Design the base of a small robot arm, 500 a year. It carries the shoulder drive and houses its motor and wiring. Datum: shoulder axis at the mounting face; the arm points forward.

- **Pedestal:** four M8 on 170 × 162 mm, centred 49 mm behind the axis; two 6 mm dowels 55 mm ahead, 64 mm to each side.
- **Drive:** lowered in from above. Its Ø125.9 seat rests 166.5 mm up, on twelve M4 on Ø118. The 60 mm square motor hangs 108 mm below.
- **Arm:** sweeps 208 mm up. An M8 stop screw stands 90 mm behind the axis.
- **Conduit block:** 48 mm square, stands 202 mm up, 128 mm behind, on four M3 on a 39 mm square. Its Ø35.5 mm cable gland hangs down into the base.
- **Connector panel:** 112 × 162 mm, upright, 153 mm behind, centred 96 mm up, on four M4 on 101 × 132 mm.

Loads are 104 N·m of tilt and 98 N·m of twist. Dry workshop. The wiring must be reachable from below. The motor runs on 200 V, so an M4 screw inside must earth the base.

The room inside is closed above by a roof and by the ledge under the drive, and below by a floor whose hatch is 114 mm wide where the room is up to 136 mm, so a solid core couldn't be drawn out. I sand cast it in A356 on its side round one sand core, parted on the middle plane, with 1.1° of draft on the outside.

The front and side walls are 5 to 6 mm thick. The ledge is 12 mm thick, which gives the M4 screws their thread. Its Ø88 bore passes the motor, which is at most 85 mm across corners. The Ø126 seat above it is bored from the top.

The roof is 10 mm thick. A rib under it gives the stop screw 20 mm of thread.

The foot is relieved by 1.5 mm between four corner pads, so it stands on the metal at its bolts. A hatch in the floor and a 90 × 144 mm window behind the panel open the room for wiring, and also let the sand out.

The part in CadQuery (millimetres):

```python
"""Base."""

import math
import cadquery as cq

UPWARD = (0, 0, 1)
DOWNWARD = (0, 0, -1)
FORE = (-1, 0, 0)
PITCH = {3: 0.5, 4: 0.7, 5: 0.8, 6: 1, 8: 1.25}  # ISO 261 coarse threads
CLEAR = {3: 3.4, 4: 4.5, 5: 5.5, 6: 6.6, 8: 9}  # ISO 273 medium clearance holes
LEAD_IN = 0.5  # chamfer at the mouths of the bores
CAST_FILLET = 3


def polar(r, angle, centre=(0, 0)):
    return centre[0] + r * math.cos(math.radians(angle)), centre[1] + r * math.sin(math.radians(angle))


def circle(d, count, start=0, centre=(0, 0)):
    return [polar(d / 2, start + k * 360 / count, centre) for k in range(count)]


def corners(width, height, centre=(0, 0)):
    return [(centre[0] + i * width / 2, centre[1] + j * height / 2) for i, j in ((1, 1), (-1, 1), (-1, -1), (1, -1))]


def level(points, z):
    return [(x, y, z) for x, y in points]


def slope(degrees):
    return math.tan(math.radians(degrees))


BASE_H = 202
FOOT_FRONT, FOOT_HALF, FOOT_T, FOOT_FRONT_R, FOOT_REAR_R = -78, 91, 10, 38, 12
BOLT_SEAT_W, BOLT_SEAT_REACH, BOLT_SEAT_DEPTH = 18, 8.5, 1  # a sunk seat at each bolt, open to the foot's edge; its reach inward from the hole
FOOT_RELIEF, PAD_FRONT, PAD_REAR, PAD_INNER = 1.5, -22, 115, 45
BASE_R, BASE_REAR_HALF, BASE_REAR, BASE_REAR_TOP = 74, 69, 154, 159
BASE_DRAFT, BASE_EDGE_R = 1.1, 2  # the draft starts from the parting at y = 0
BASE_BAND_Z, BASE_PANEL_X, BASE_PANEL_DEPTH = 181, 12, 1  # the round front is sunk under a band
ROOM_R, ROOM_HALF, ROOM_REAR, ROOM_FLOOR, ROOM_TOP = 68, 63.5, 146, 14, 192
HATCH_R, HATCH_REAR, HATCH_LAP, HATCH_DEPTH, HATCH_PLAY = 57, 133, 12, 5, 0.5
SEAT_D = 126
SEAT_Z = 166.5
LEDGE_D, LEDGE_Z, CUP_R, CUP_X = 88, 154.5, 71, 44
PANEL_X, PANEL_Z, PANEL_W, PANEL_H, PANEL_R, PANEL_PLAY = 153, 96, 112, 162, 8, 2.5
WINDOW_W, WINDOW_H = 90, 144
CONDUIT_X = 128
GLAND_D = 35.5
GLAND_DROP = 18.5
CABLE_HOLE, CABLE_HOLE_Z = GLAND_D + 0.3, BASE_H - GLAND_DROP - 1.5
BLOCK_PITCH = 39
# Patterns of holes: diameter, depth, mouths, kind, way
FOOT_POINTS = corners(170, 162, (49, 0))
FOOT_HOLES = (CLEAR[8], FOOT_T, level(FOOT_POINTS, 0), "drilled", UPWARD)
FOOT_PINS = (6, 4.5, [(-55, 64, 0), (-55, -64, 0)], "reamed", UPWARD)
HATCH_POINTS = [*(polar(63, a) for a in (135, 225)), (45, 63), (45, -63), (139, 45), (139, -45)]
HATCH_TAPS = (3, ROOM_FLOOR - HATCH_DEPTH, level(HATCH_POINTS, HATCH_DEPTH), "tapped", UPWARD)
SEAT_POINTS = circle(118, 12, 15)  # outside the gear, so that the shoulder drive is unscrewed and lifted out from above
LEDGE_TAPS = (4, SEAT_Z - LEDGE_Z, level(SEAT_POINTS, SEAT_Z), "tapped", DOWNWARD)
BASE_EARTH = (138.5, 0)  # in the floor, under the cable hole
BASE_EARTH_TAP = (4, ROOM_FLOOR - HATCH_DEPTH, level([BASE_EARTH], HATCH_DEPTH), "tapped", UPWARD)
STOP_X = 90
STOP_RIB_W, STOP_RIB_Z = 22, 182  # a rib under the roof takes its thread
STOP_TAP = (8, BASE_H - STOP_RIB_Z, [(STOP_X, 0, BASE_H)], "tapped", DOWNWARD)
BASE_BLOCK_TAPS = (3, 7, level(corners(BLOCK_PITCH, BLOCK_PITCH, (CONDUIT_X, 0)), BASE_H), "blind", DOWNWARD)
PANEL_POINTS = corners(101, 132)
PANEL_TAPS = (4, PANEL_X - ROOM_REAR, [(PANEL_X, u, PANEL_Z + v) for u, v in PANEL_POINTS], "tapped", FORE)


def holes(body, *patterns):
    """Drills, reams and taps patterns in a body."""
    for d, depth, mouths, kind, way in patterns:
        bores = [(d, depth)]
        if kind == "blind":
            bores.append((d - PITCH[d], depth + 2.5 * PITCH[d]))
        elif kind == "reamed":
            bores.append((d - 0.2, depth + 1))
        for bore, run in bores:
            drills = [cq.Solid.makeCylinder(bore / 2, run, cq.Vector(*mouth), cq.Vector(*way)) for mouth in mouths]
            body = body.cut(cq.Compound.makeCompound(drills))
    return body


def seat(d, mouth, floor, x=0):
    """A bore from the level of its mouth down to that of its floor, with a lead-in."""
    return (
        cq.Workplane("XZ", origin=(x, 0, 0))
        .polyline([(0, floor), (d / 2, floor), (d / 2, mouth - LEAD_IN), (d / 2 + LEAD_IN, mouth), (0, mouth)])
        .close()
        .revolve(360, (0, 0, 0), (0, 1, 0))
    )


def dee(z, r, rear, half, corner, ridge=0):
    """A half round about the shoulder axis, closed by a box behind it; a ridge gives the rear its draft."""
    outline = (
        cq.Workplane("XY", origin=(0, 0, z))
        .polyline([(0, r), (rear, half), *([(rear + ridge, 0)] if ridge else []), (rear, -half), (0, -r)])
        .threePointArc((-r, 0), (0, r))
        .close()
        .val()
    )
    return outline.fillet2D(corner, [v for v in outline.Vertices() if v.X > 1 and abs(v.Y) > 1])


def prism(outline, height):
    return cq.Workplane(outline).toPending().extrude(height)


def base_outline(z):
    """The body's section at height z; its back leans out toward the top."""
    return dee(z, BASE_R, BASE_REAR + (BASE_REAR_TOP - BASE_REAR) * z / BASE_H, BASE_REAR_HALF, 3, BASE_REAR_HALF * slope(BASE_DRAFT))


def base_skin():
    """The base as cast, solid."""
    ridge, draft = BASE_REAR_HALF * slope(BASE_DRAFT), slope(BASE_DRAFT)
    front, rear = FOOT_FRONT + FOOT_HALF * draft, BASE_REAR - 1
    plan = cq.Wire.makePolygon(
        [cq.Vector(x, y, 0) for x, y in (
            (FOOT_FRONT, 0), (front, -FOOT_HALF), (rear, -FOOT_HALF),
            (rear + FOOT_HALF * draft, 0), (rear, FOOT_HALF), (front, FOOT_HALF),
        )],
        close=True,
    )
    plan = plan.fillet2D(FOOT_FRONT_R, [v for v in plan.Vertices() if v.X < 0 and abs(v.Y) > 1])
    plan = plan.fillet2D(FOOT_REAR_R, [v for v in plan.Vertices() if v.X > 0 and abs(v.Y) > 1])
    above = (
        cq.Workplane("YZ", origin=(-200, 0, 0))
        .polyline([(0, FOOT_T), (100, FOOT_T - 100 * draft), (100, 20), (-100, 20), (-100, FOOT_T - 100 * draft)])
        .close()
        .extrude(400)
    )
    foot = prism(plan, FOOT_T).cut(above)

    bolt_seats = cq.Workplane("XY", origin=(0, 0, FOOT_T / 2))
    outer_w = BOLT_SEAT_W / 2
    inner_w = outer_w - 3 * BOLT_SEAT_REACH * draft
    for x, y in FOOT_POINTS:
        side = math.copysign(1, y)
        inner, outer = y - side * BOLT_SEAT_REACH, y + side * 2 * BOLT_SEAT_REACH
        bolt_seats = bolt_seats.polyline(
            [(x - outer_w, outer), (x + outer_w, outer), (x + inner_w, inner), (x - inner_w, inner)]
        ).close()
    bolt_seats = (
        bolt_seats.extrude(FOOT_T)
        .edges("|Z").fillet(CAST_FILLET)
        .cut(foot.translate((0, 0, -BOLT_SEAT_DEPTH)))
    )

    panel = (
        cq.Workplane("XY", origin=(BASE_PANEL_X - 150, -100, ROOM_FLOOR))
        .box(150, 200, BASE_BAND_Z - ROOM_FLOOR, centered=False)
        .edges("|Y").fillet(10)
        .cut(prism(dee(0, BASE_R - BASE_PANEL_DEPTH, BASE_REAR, BASE_REAR_HALF - BASE_PANEL_DEPTH, 3), BASE_H))
    )

    # A root round the body, where it leaves the foot
    root = cq.Solid.makeLoft(
        [dee(z, BASE_R + flare, BASE_REAR - 1, BASE_REAR_HALF + flare, 5, ridge)
         for z, flare in ((7, 3), (FOOT_T + 0.5, 0.8), (ROOM_FLOOR - 0.5, -0.2))],
        True,
    )
    return (
        cq.Workplane(obj=cq.Solid.makeLoft([base_outline(0), base_outline(BASE_H)], True))
        .cut(panel)
        .union(foot.cut(bolt_seats))
        .union(cq.Workplane(obj=root))
    )


def base_room():
    """The hollow that the sand core leaves, with the hatch under it and the panel's window and recess behind it."""
    cup_y = math.sqrt(CUP_R**2 - CUP_X**2)
    cup = (
        cq.Workplane("XY", origin=(0, 0, LEDGE_Z))
        .polyline([(CUP_X, -cup_y), (CUP_X, -80), (CUP_X - 120, -80), (CUP_X - 120, 80), (CUP_X, 80), (CUP_X, cup_y)])
        .threePointArc((CUP_R, 0), (CUP_X, -cup_y))
        .close()
        .extrude(50)
    )
    rib = (
        cq.Workplane("XY", origin=(CUP_R, 0, STOP_RIB_Z))
        .slot2D(2 * (STOP_X - CUP_R) + STOP_RIB_W, STOP_RIB_W)
        .extrude(20)
    )
    recess = (
        cq.Workplane("YZ", origin=(PANEL_X, 0, PANEL_Z))
        .rect(PANEL_W + 2 * PANEL_PLAY, PANEL_H + 2 * PANEL_PLAY)
        .extrude(30)
        .edges("|X").fillet(PANEL_R + PANEL_PLAY)
        .faces("<X").edges().fillet(PANEL_PLAY - 0.3)
    )
    window = (
        cq.Workplane("YZ", origin=(ROOM_REAR - 1, 0, PANEL_Z))
        .rect(WINDOW_W, WINDOW_H)
        .extrude(30)
        .edges("|X").fillet(6)
    )
    return (
        prism(dee(ROOM_FLOOR, ROOM_R, ROOM_REAR, ROOM_HALF, 6), ROOM_TOP - ROOM_FLOOR)
        .cut(cup.union(rib))
        .edges().fillet(CAST_FILLET)
        .union(prism(dee(-25, HATCH_R, HATCH_REAR, HATCH_R, 10), ROOM_FLOOR + 26))
        .union(window.union(recess))
    )


def hatch_outline(z, play):
    return dee(z, HATCH_R + HATCH_LAP + play, HATCH_REAR + HATCH_LAP + play, HATCH_R + HATCH_LAP + play, 12 + play)


base = base_skin().faces(">Z").edges().fillet(BASE_EDGE_R).cut(base_room())

# Four pads carry it
base = base.cut(
    cq.Workplane("XY")
    .moveTo((PAD_FRONT + PAD_REAR) / 2, 0)
    .rect(PAD_REAR - PAD_FRONT, 200)
    .extrude(FOOT_RELIEF)
)
base = base.cut(cq.Workplane("XY").rect(400, 2 * PAD_INNER).extrude(FOOT_RELIEF))
base = base.cut(prism(hatch_outline(0, HATCH_PLAY), HATCH_DEPTH))

# The shoulder drive stands on a ledge
base = base.cut(seat(SEAT_D, BASE_H, SEAT_Z))
base = base.cut(cq.Workplane("XY", origin=(0, 0, LEDGE_Z)).circle(LEDGE_D / 2).extrude(SEAT_Z - LEDGE_Z))
base = base.cut(seat(CABLE_HOLE, BASE_H, CABLE_HOLE_Z, CONDUIT_X))
base = holes(base, FOOT_HOLES, FOOT_PINS, HATCH_TAPS, LEDGE_TAPS, BASE_EARTH_TAP, STOP_TAP, BASE_BLOCK_TAPS, PANEL_TAPS)

result = base
```
